Please design the foot of a bench-top printer. Three carry the machine, one under each tower, so 900 a year.

The tower is a 20 x 20 mm aluminium profile that ends flat, with an M5 thread 13 mm deep up its middle. The frame's underside, level with the tower's end, must stand 20 mm above the bench so that air reaches the vents in the floor plate. That plate leaves an opening 25 mm wide round the foot.

The machine weighs up to 9 kg. When it is set down carelessly, one foot takes all of it, 90 N. Nothing may protrude below the sole and scratch the bench.

A single M5 thread on the tower's axis suggests a round foot with one screw up its middle, turned from 6061 bar.

It is 20 mm high, 24 mm across at the top and 15 mm at the sole. The top passes the 25 mm opening and is wider than the tower's flats, so the tower's end has a broad seat. The taper narrows the foot where it meets the bench.

A 9.5 mm counterbore runs 10 mm up from the sole. It takes the head of an M5 cap screw, 5 mm high, and keeps it 5 mm clear of the bench. The 10 mm of metal above leaves an M5 x 20 screw 10 mm of thread in the tower.

The sole is a ring of about 106 mm², so 90 N presses on it with less than 1 MPa.

The model, in CadQuery:

```python
"""Foot."""

import cadquery as cq

FOOT_H, FOOT_TOP_D, FOOT_SOLE_D, FOOT_WEB, FOOT_BORE = 20, 24, 15, 10, 9.5
CLEAR = {3: 3.4, 4: 4.5, 5: 5.5, 8: 9}  # clearance holes

foot = (
    cq.Workplane("XZ")
    .polyline([(0, 0), (FOOT_SOLE_D / 2, 0), (FOOT_TOP_D / 2, FOOT_H), (0, FOOT_H)])
    .close()
    .revolve(360, (0, 0), (0, 1))
    .faces("<Z")
    .workplane(origin=(0, 0, 0))
    .cboreHole(CLEAR[5], FOOT_BORE, FOOT_H - FOOT_WEB)
)

result = foot
```
